A 100 W halogen capsule, 11.5 mm thick and 36.5 mm long, must throw its light forward out of an underwater lamp, and a technician must be able to change it with finger and thumb, through a clean cloth. Measured back from the glass, the lamp's bore is 52 mm wide to a depth of 34 mm and 30 mm wide beyond, with two M3 threads in the step, 41 mm apart; behind the part to be designed sits a ceramic socket, 29 mm across, with two M3 screws 21 mm apart, set a quarter turn from the others. The socket should come out together with the part, and the heat must reach the metal body. Four a year.

The bowl does the optical work: a curve of 50 mm radius from a 50 mm mouth to a 14 mm throat, turned in 6061 and polished. It is left bare, because anodising would dull it. The wide mouth lets finger and thumb reach the bulb, which has 1.25 mm of air around it in the throat.

Solid aluminium also carries heat. The rim seats on the step of the bore, and two M3 screws press it there. Their heads are sunk and seat 16 mm behind the glass, at the cost of a little reflecting surface.

A 29.6 mm spigot reaches 6 mm past the step and carries the socket on its back face, 40 mm behind the glass. The bulb's tip then stands 3.5 mm short of the glass. Undoing two screws brings out reflector, socket and bulb as one unit.

The model, in CadQuery:

```python
"""Reflector. The bowl is polished and left bare, and has room for finger and thumb. The socket is screwed to its back, and is drawn out with it."""

import cadquery as cq

PITCH = {3: 0.5, 4: 0.7, 5: 0.8, 6: 1, 8: 1.25}
CLEAR = {3: 3.4, 4: 4.5, 5: 5.5, 6: 6.6, 8: 9}
COUNTERBORE = {3: 6.5, 5: 10, 6: 11}
DEEP = {"lid": 15, "sink": 12, "bond": 12, "spline": 7, "cup": 6.6, "hub screw": 12, "hub": 9.5, "case": 13, "plate": 8, "nose": 10, "stud": 14,
        "strap": 16, "eye": 10, "button": 10, "camera": 12, "sled": 8, "socket": 6, "reflector": 8.5,
        "lamp": 11.5}  # depths of the blind threads
LEAD_IN = 0.5
BULB_ROOM = 52
BULB_DEEP = 34
SOCKET_ROOM = 30
SOCKET_DEEP = 52
SOCKET_H = 12
SOCKET_PITCH = 21
BOWL_D, BOWL_TOP, BOWL_RIM, BOWL_DEEP, BOWL_R, BOWL_HOLE = 50, -0.5, -1, 27, 50, 14
REFLECTOR_PLAY, REFLECTOR_PITCH, REFLECTOR_SEAT = 0.2, 41, -16


def drilled_depth(d, deep):
    """How deep the core hole under a blind thread goes."""
    return deep + 3 * PITCH[d]


def tapped(part, face, points, d, deep):
    """Blind tapped holes at the points on a face."""
    for diameter, depth in ((d, deep), (round(d - PITCH[d], 1), drilled_depth(d, deep))):
        part = part.faces(face).workplane(origin=(0, 0, 0)).pushPoints(points).hole(diameter, depth)
    return part


rim, spigot, back = BULB_ROOM - REFLECTOR_PLAY, SOCKET_ROOM - 2 * REFLECTOR_PLAY, SOCKET_H - SOCKET_DEEP
reflector = (
    cq.Workplane("XZ")
    .moveTo(BOWL_D / 2, BOWL_RIM)
    .radiusArc((BOWL_HOLE / 2, -BOWL_DEEP), BOWL_R)
    .lineTo(BOWL_HOLE / 2, back)
    .lineTo(spigot / 2 - LEAD_IN, back)
    .lineTo(spigot / 2, back + LEAD_IN)
    .lineTo(spigot / 2, -BULB_DEEP)
    .lineTo(rim / 2 - LEAD_IN, -BULB_DEEP)
    .lineTo(rim / 2, LEAD_IN - BULB_DEEP)
    .lineTo(rim / 2, BOWL_TOP)
    .lineTo(BOWL_D / 2, BOWL_TOP)
    .close()
    .revolve(360, (0, 0, 0), (0, 1, 0))
)
reflector = (
    reflector.copyWorkplane(cq.Workplane("XY"))
    .pushPoints([(0, -REFLECTOR_PITCH / 2), (0, REFLECTOR_PITCH / 2)])
    .cboreHole(CLEAR[3], COUNTERBORE[3], -REFLECTOR_SEAT)
)
reflector = tapped(reflector, "<Z", [(-SOCKET_PITCH / 2, 0), (SOCKET_PITCH / 2, 0)], 3, DEEP["socket"])

result = reflector
```
